A plastic cup under a prosthetic socket must be clamped hard by one central bolt without being crushed. This part forms the cup's base.

Datum: the top face of a 52 mm steel slide ring, z = 0.
- The ring has a groove along y, 8.1 mm wide and 1.7 mm deep, which guides this part.
- The cup's flat underside lies at z = 4, from a 38.2 mm hole, with a 1.5 mm chamfer round its lower edge, out to 66 mm diameter; its wall stands at the outer edge.
- A steel washer, 37 mm across, presses down at z = 22.5 with 22 kN.
- An M10 bolt passes through; this part shifts 10 mm any way round it.
- A threaded ring inside the cup takes ten M4 countersunk screws from below, at 23.5 mm radius: 0°, ±30° and ±60° from the front, and the same from the back.
- Bending: 108 N m each step. Rain.

Make 200 a year.

Plastic creeps, so the 22 kN has to run through steel from washer to slide ring. A C45 bush with a flange does both jobs. It is turned from bar, then its underside and holes are milled; it is plated, with a white coat on the visible rim.

The boss is 38 mm outside and ends 22.5 mm above the slide ring. Its 30.1 mm hole gives the bolt 10 mm each way and stops it there. At full shift the washer still covers about 140 mm² of the boss's face, so the mean pressure is near 22,000 / 140 = 157 MPa.

The flange is 66 mm across and 4 mm thick, so the cup's wall is borne all round wherever it has slid. A 1.5 mm radius eases the boss's root.

Underneath, an 8 mm tongue, 1.5 mm high, runs in the groove. The ten holes are countersunk so that the heads lie 0.3 mm below the sliding face.

CAD program (CadQuery, mm):

```python
"""Floor bush. The cup's rounded base: the wall stands on its flange at any slide, and its boss takes the bolt's preload past the plastic."""

import cadquery as cq

SLIDE = 10
BOLT_D = 10
EDGE = 0.5  # lead-ins and broken edges
SUNK = 0.3  # countersunk heads lie so far under their face
TONGUE_WIDTH = 8
TONGUE_HIGH = 1.5
SLIDE_HOLE = BOLT_D + 2 * SLIDE + 0.1  # its edge meets the bolt at full slide
BUSH_D = 38
BUSH_FLANGE = 66
FLANGE_THICK = 4
BOSS_TOP, BUSH_ROOT = 22.5, 1.5  # its boss stands through floor and clamp ring, and carries the wide washer
FLOOR_SCREWS, FLOOR_STEP, FLOOR_SCREW_R = 10, 30, 23.5  # half in front of the bush's tongue and half behind it, so many degrees apart
FLOOR_HEAD = 8.96
FLANGE_HOLE = 4.3
BASE_D = 57
BASE_ROUND = 11


def beside_tongue():
    """What is milled away on both sides of a tongue."""
    tongue = cq.Workplane("XY").rect(TONGUE_WIDTH, 3 * BUSH_FLANGE).extrude(-TONGUE_HIGH)
    return cq.Workplane("XY").circle(BUSH_FLANGE).extrude(-TONGUE_HIGH).cut(tongue)


FLOOR_FAN = FLOOR_STEP * (FLOOR_SCREWS // 2 - 1)


def bush_blank():
    return (
        cq.Workplane("XZ")
        .moveTo(BUSH_FLANGE / 2, FLANGE_THICK)
        .lineTo(BUSH_D / 2 + BUSH_ROOT, FLANGE_THICK)
        .radiusArc((BUSH_D / 2, FLANGE_THICK + BUSH_ROOT), BUSH_ROOT)
        .lineTo(BUSH_D / 2, BOSS_TOP - EDGE)
        .lineTo(BUSH_D / 2 - EDGE, BOSS_TOP)
        .lineTo(SLIDE_HOLE / 2, BOSS_TOP)
        .lineTo(SLIDE_HOLE / 2, -TONGUE_HIGH)
        .lineTo(BASE_D / 2, -TONGUE_HIGH)
        .lineTo(BASE_D / 2, 0)
        .radiusArc((BUSH_FLANGE / 2, FLANGE_THICK), -BASE_ROUND)
        .close()
        .revolve(360, (0, 0, 0), (0, 1, 0))
    )


bush = bush_blank().cut(beside_tongue())

underside = cq.Workplane("XY").workplane(invert=True)
for middle in (0, 180):
    bush = (
        bush.copyWorkplane(underside)
        .polarArray(FLOOR_SCREW_R, middle - FLOOR_FAN / 2, FLOOR_FAN, FLOOR_SCREWS // 2)
        .cskHole(FLANGE_HOLE, FLOOR_HEAD + 2 * SUNK, 90, depth=FLANGE_THICK)
    )

result = bush
```
